Fourteen pipette plungers have to rise and fall together, without play, on one moving beam that a lead screw drives over 59 mm. From the middle of the plunger row, x forward: the plungers are 7 mm thick with heads of 10 x 3 mm, 23 mm apart along x 0; the screw's nut, with a 10.2 mm body and four M3 screws on an 8 mm radius, is at x -14, y 0; two ball bushes of 15 mm outside diameter and 24 mm length run on shafts at x -16, y ±138; and a fixed plate stands behind at x -28. Each plunger drags with 8 N, and at the bottom of the stroke the beam also pushes rods at y ±92, with 75 N each at x 9 and 9 N each at x -20. One is needed per instrument, 300 a year.

The beam is bent about its driven middle: 84 x 92 N mm from two rods and 8 x 563.5 N mm from seven plungers make 12,240 N mm. At the nut's bore the section is (45 - 10.5) x 15 mm, which gives 9.5 MPa. A milled bar of aluminium 6061-T6, 45 x 324 x 15 mm, is therefore ample.

Its rear face stops at x -27, 1 mm clear of the fixed plate. The ball bushes are bonded into reamed 15.02 mm seats.

Each plunger passes through a 7.4 mm hole and hangs by its head in a 10.5 mm counterbore. Both are loose, so the plunger can centre itself in its seal. The counterbore is 3.7 mm deep: 3 mm for the head and 0.7 mm for a wave washer that removes the vertical play. Eight M3 threads, midway between plungers, take the strips that close the counterbores. The underside stays flat where it meets the rods.

CAD program (OpenSCAD, mm):

```openscad
// Drive bar.

$fn = 96;
eps = 0.01;

PITCH = 0.5;  // M3
CLEAR = 3.4;  // M3
NUT_HOLES = 8;
LANE = 23;
LANES = 14;
LANE_Y = [for (k = [0 : LANES - 1]) (k - (LANES - 1) / 2) * LANE];
BAR_X = [-28, 18];
BAR_HALF = 162;
DRIVE_Z = [134, 149];
DRIVE_T = DRIVE_Z[1] - DRIVE_Z[0];
PLUNGER_D = 7;
PLUNGER_HEAD = [10, 3];
WAVE_GAP = 0.7;
GUIDE_X = -16;
GUIDE_Y = 6 * LANE;
BUSH_SEAT = 15.02;
DRIVE_X = -14;

PUMP_NUT = [DRIVE_X, 0];
NUT_BOLTS = [for (k = [0 : 3]) PUMP_NUT + NUT_HOLES * [cos(45 + 90 * k), sin(45 + 90 * k)]];
KEEPER_Y = 80.5;
KEEPER_HOLES = [for (k = [-2.5, -0.5, 0.5, 2.5]) [3, k * LANE]];
KEEPER_BOLTS = [for (y = [-KEEPER_Y, KEEPER_Y], b = KEEPER_HOLES) [0, y] + b];
GUIDES = [for (y = [-GUIDE_Y, GUIDE_Y]) [GUIDE_X, y]];
BARRELS = [for (y = LANE_Y) [0, y]];


module bore(places, d, z0, z1) {
    for (p = places)
        translate([p[0], p[1], z0])
            cylinder(d = d, h = z1 - z0);
}

module through(places, d) {
    bore(places, d, DRIVE_Z[0] - eps, DRIVE_Z[1] + eps);
}

// Blind threads; the drill goes on past them.
module tapped(places, d, depth) {
    top = DRIVE_Z[1];
    bore(places, d, top - depth, top + eps);
    bore(places, d - PITCH, top - depth - 3 * PITCH, top + eps);
}


difference() {
    translate([BAR_X[0] + 1, -BAR_HALF, DRIVE_Z[0]])
        cube([BAR_X[1] - BAR_X[0] - 1, 2 * BAR_HALF, DRIVE_T]);

    through(BARRELS, PLUNGER_D + 0.4);
    // a wave washer holds each head down, and lets its plunger find the seal
    bore(BARRELS, PLUNGER_HEAD[0] + 0.5, DRIVE_Z[1] - WAVE_GAP - PLUNGER_HEAD[1], DRIVE_Z[1] + eps);
    through(GUIDES, BUSH_SEAT);
    through([PUMP_NUT], 10.5);
    through(NUT_BOLTS, CLEAR);
    tapped(KEEPER_BOLTS, 3, 7);
}
```
